Four driven wheels carry a machinery skate under a 10 t load at no more than 10 m/min. This is the running layer of one wheel.

- It sits on a steel core 100 mm in diameter and 100 wide. The core has four grooves, 5 wide and 2 deep, which start 10, 25, 70 and 85 from one end. Its outside is knurled.
- The wheel's axis is 65 above the floor.
- Fixed parts of the skate stand as little as 2 mm beyond the core's ends.
- Load 24.5 kN downward. When the skate turns on the spot, up to 17 kN sideways along the axle as well.
- It must grip concrete and run true to the core's bearing seats.
- Grit and oil on the floor.
- 800 a year.

The axle's height and the core leave a layer 15 mm thick. It has to grip yet bear 24.5 kN, so it is a hard polyurethane rubber, cured in a mould directly on the core. A separate tyre pushed on would have only friction against the 17 kN sideways.

The rubber flows into the core's grooves and forms four ribs inside, 5 wide and 2 high. These lock it along the axle in addition to the bond. Against turning on the core, the bond is helped by the knurl, which is too fine to model.

It is as wide as the core and no wider, since fixed parts begin 2 mm beyond. The edges are chamfered by 3, which leaves 94 on the floor. I expect it to squeeze by about 1.4 mm, still to be tested. The contact is then about 27 long, and the mean pressure 24.5 kN / (27 × 94) = 9.7 MPa.

Moulding alone does not make it run true, so the outside is turned afterwards, centred on the bearing seats.

The model, in build123d:

```python
"""Tread."""

from functools import cache
from build123d import *

WHEEL_D = 130
WHEEL_W = 100
CORE_D = 100
TREAD_EDGE = 3
KEYING_W, KEYING_DEPTH, KEYING_AT = 5, 2, (10, 25)  # grooves that lock the tread, from each end of the core


def turned(profile, mode=Mode.ADD):
    """A body of revolution about z from (radius, z) points."""
    with BuildSketch(Plane.XZ) as section:
        Polygon(*profile, align=None)
    revolve(section.sketch, Axis.Z, mode=mode)


def sleeve(outside, bore, z0, z1, edge=0.0, inner_edge=0.0):
    """The section of a ring, with its outer and inner edges chamfered."""
    a, b = bore / 2, outside / 2
    points = [(a + inner_edge, z0), (b - edge, z0), (b, z0 + edge), (b, z1 - edge), (b - edge, z1), (a + inner_edge, z1), (a, z1 - inner_edge), (a, z0 + inner_edge)]
    return list(dict.fromkeys(points))


KEYING = [sleeve(CORE_D, CORE_D - 2 * KEYING_DEPTH, z, z + KEYING_W) for at in KEYING_AT for z in (at, WHEEL_W - at - KEYING_W)]


@cache
def make_tread():
    """One layer, cured on the phosphated and primed core and locked in its grooves and knurl, then finished true to the bearing seats."""
    with BuildPart() as tread:
        turned(sleeve(WHEEL_D, CORE_D, 0, WHEEL_W, TREAD_EDGE))
        for rib in KEYING:
            turned(rib)
    return tread.part


result = make_tread()
```
